One battery lead has to feed four motor leads on a drone. This conductor does it for one pole; a second, for the other pole, lies parallel with its centre line 26 mm away. Datum: the middle of its underside.

1. Supply: a terminal 13 mm across, tapped M6, comes up from below at the middle and is drawn against the underside.
2. Outlets: two cable lugs for M5 screws, 36 mm either side of the middle, on top. Nothing below can hold a nut.
3. Fixing: 3.5 mm tapping screws into a plastic block, 17 mm either side of the middle.
4. Current: 200 A for minutes, 450 A briefly, shared equally by the two ends, at 68 V.
5. Everything is potted after assembly. 600 a year.

Copper flat bar, 14 × 5 mm, sawn to 92 mm and drilled, needs no tooling. Tin keeps the joints from tarnishing before they are potted.

The terminal enters in the middle, so each half carries half the current. The narrowest place on its way is the 3.8 mm fixing hole, where 51 mm² remain: 2 A/mm² at 200 A and 4.4 at the short peak.

With no room for nuts, the bar itself holds the M5 threads. Its 5 mm thickness gives six turns. The middle hole is a plain 6.6 mm, so that the M6 screw pulls the terminal up against the copper.

A width of 14 mm covers the 13 mm terminal and still leaves 12 mm to the other pole's bar.

CAD program (OpenSCAD, mm):

```openscad
// Bus bar.

$fn = 96;

bus_bar = [92, 14, 5];
bus_lug = 36;
bus_screw = 17;
tapping_hole = 3.8;
clear_m6 = 6.6;
lug_hole = 5;
eps = 0.01;

// Through holes along the bar's centre line.
module bore(row, d) {
    for (x = row)
        translate([x, 0, -eps])
            cylinder(d = d, h = bus_bar[2] + 2 * eps);
}

difference() {
    translate([-bus_bar[0] / 2, -bus_bar[1] / 2, 0])
        cube(bus_bar);
    bore([0], clear_m6);
    bore([-bus_screw, bus_screw], tapping_hole);
    bore([-bus_lug, bus_lug], lug_hole);
}
```
